A belt drive sits on the outside of a router's right upright. You design the floor and ends of its housing; the lid and the removable front are others' work.

Depths count outward from the upright plate's outer face, heights from the floor. The plate is 15.9 thick and 396 wide where you fasten to it, with M5 threads in its side edges, 6.35 behind the datum, at 780 and 845. The front cover closes at a depth of 270 along the floor. Along the ends it slopes from 260 at 703 high to 240 at 868, where the lid sits. The cover's lower corners are cut by 30 x 30, and its bottom edge is at 673.

The large pulley hangs below that level, into a guard 176 wide that reaches 137 out. At the ends of travel, rubber buffers 30 mm across enter from either side, centred 740 high and 14.7 behind the datum.

No load but handling. 300 a year.

Floor, two cut corners and two ends form one continuous strip, so I fold them from a single 1.9 mm DC01 blank with four bends. Separate plates would need four more welded seams.

The ends go over the upright plate's edges. They stand 397 apart inside: 396, the plate's own width, would leave no play for folding error and paint. That makes the housing 400.8 wide outside, and I ask the designers of the lid and the front to make each 1 mm wider to match. The screws draw the ends in. They reach 12 back over those edges, and four 5.5 holes there meet its threads. The outer edge follows the front cover with 0.1 to spare, deepest along the floor and sloping back up the ends.

Each end has a notch, 56 high, for the buffers. It leaves 13 above and below the rubber, and 5 beyond it in depth.

The floor has an opening of 172 x 148 for the pulley. It lies just inside the guard's walls, so the guard can be welded to the floor round it without a gap.

The model, in CadQuery:

```python
"""Right housing wrap."""

import math
import cadquery as cq

SHEET = 1.9
BEND_RADIUS = 2.5
PLATE_13 = 12.7
CLEAR = {3: 3.4, 4: 4.5, 5: 5.5, 6: 6.6, 8: 9, 10: 11, 12: 13.5}
RAIL_TOTAL = 40
SEAT_T, BEDDING = 7, 3
BED_SIDE = 680
Y_SEAT = BED_SIDE + BEDDING + SEAT_T
Y_RAIL_Z = 740
STOP_REACH = 53
UPRIGHT_Y = Y_SEAT + RAIL_TOTAL
UPRIGHT_HALF = 198
UPRIGHT_BOTTOM = 675
STRIKE_ROOM = 30
HOUSING_PLAY = 0.5  # between each end and the upright plate's edge, for folding error and paint
HOUSING_HALF, HOUSING_Z, HOUSING_CHAMFER = UPRIGHT_HALF + HOUSING_PLAY + SHEET, (UPRIGHT_BOTTOM - 2, 868), 30
HOUSING_IN, HOUSING_OUT, HOUSING_CORNER, HOUSING_CREASE = UPRIGHT_Y + 0.5, 1015, 985, 70
GUARD_HALF = 88
GUARD_OUT = 880


def block(x, y, z):
    """A box between two x, two y and two z."""
    return cq.Workplane("XY", origin=(x[0], y[0], z[0])).box(x[1] - x[0], y[1] - y[0], z[1] - z[0], centered=False)


def facet_y(x, z):
    """y of the drive housing's slanted outer facet."""
    crease = HOUSING_CREASE + (HOUSING_HALF - HOUSING_CHAMFER - HOUSING_CREASE) * (HOUSING_Z[1] - z) / (HOUSING_Z[1] - HOUSING_Z[0])
    return HOUSING_OUT - (HOUSING_OUT - HOUSING_CORNER) * (abs(x) - crease) / (HOUSING_HALF - HOUSING_CREASE)


def edge_y(point):
    """y of the wrap's outer edge, just inside the slanted facet."""
    return facet_y(*point) - SHEET - 0.1


def flat(a, b):
    """Flat sheet under the slanted facet, its outer face running from a to b in x and z."""
    dx, dz = b[0] - a[0], b[1] - a[1]
    plane = cq.Plane(origin=(a[0], HOUSING_IN, a[1]), xDir=(dx, 0, dz), normal=(-dz, 0, dx))
    length = math.hypot(dx, dz)
    return (
        cq.Workplane(plane)
        .polyline([(0, 0), (length, 0), (length, edge_y(b) - HOUSING_IN), (0, edge_y(a) - HOUSING_IN)])
        .close()
        .extrude(SHEET)
    )


def bend(center, angle, y_end):
    """A 45 degree bend about center in x and z, from the given angle on."""

    def at(radius, turn):
        way = math.radians(angle + turn)
        return center[0] + radius * math.cos(way), center[1] + radius * math.sin(way)

    outer = BEND_RADIUS + SHEET
    return (
        cq.Workplane("XZ", origin=(0, HOUSING_IN, 0))
        .moveTo(*at(BEND_RADIUS, 0))
        .lineTo(*at(outer, 0))
        .threePointArc(at(outer, 22.5), at(outer, 45))
        .lineTo(*at(BEND_RADIUS, 45))
        .threePointArc(at(BEND_RADIUS, 22.5), at(BEND_RADIUS, 0))
        .close()
        .extrude(HOUSING_IN - y_end)
    )


def housing_wrap():
    """Bottom, chamfers and ends of a drive housing, drawn as on the left side; turned half round about z, it fits the right.
    y runs outward from the machine's middle, with the upright plate's outer face at 742.7; z counts from the floor."""
    outer = BEND_RADIUS + SHEET
    set_back = outer * math.tan(math.radians(22.5))
    slant = set_back * math.sqrt(0.5)
    low_x, high_z = HOUSING_HALF - HOUSING_CHAMFER, HOUSING_Z[0] + HOUSING_CHAMFER

    chamfer_start = (low_x + slant, HOUSING_Z[0] + slant)
    chamfer_end = (HOUSING_HALF - slant, high_z - slant)
    end_start = (HOUSING_HALF, high_z + set_back)
    end_top = (HOUSING_HALF, HOUSING_Z[1])

    side = (
        flat(chamfer_start, chamfer_end)
        .union(flat(end_start, end_top))
        .union(bend((low_x - set_back, HOUSING_Z[0] + outer), -90, edge_y(chamfer_start)))
        .union(bend((HOUSING_HALF - outer, high_z + set_back), -45, edge_y(end_start)))
    )
    bottom = block(
        (set_back - low_x, low_x - set_back),
        (HOUSING_IN, edge_y((low_x, HOUSING_Z[0]))),
        (HOUSING_Z[0], HOUSING_Z[0] + SHEET),
    )
    body = bottom.union(side).union(side.mirror("YZ"))

    # the buffers pass here
    body = body.cut(block(
        (-HOUSING_HALF - 1, HOUSING_HALF + 1),
        (HOUSING_IN - 1, Y_SEAT + STOP_REACH + 5),
        (Y_RAIL_Z - STRIKE_ROOM + 2, Y_RAIL_Z + STRIKE_ROOM - 2),
    ))
    body = body.cut(block(
        (SHEET - GUARD_HALF, GUARD_HALF - SHEET),
        (HOUSING_IN - 1, GUARD_OUT - SHEET),
        (HOUSING_Z[0] - 1, HOUSING_Z[0] + SHEET + 1),
    ))
    screws = (
        cq.Workplane("YZ")
        .pushPoints([(UPRIGHT_Y + PLATE_13 / 2, z) for z in (780, 845)])
        .circle(CLEAR[5] / 2)
        .extrude(HOUSING_HALF + 1, both=True)
    )
    return body.cut(screws)


result = housing_wrap()
```
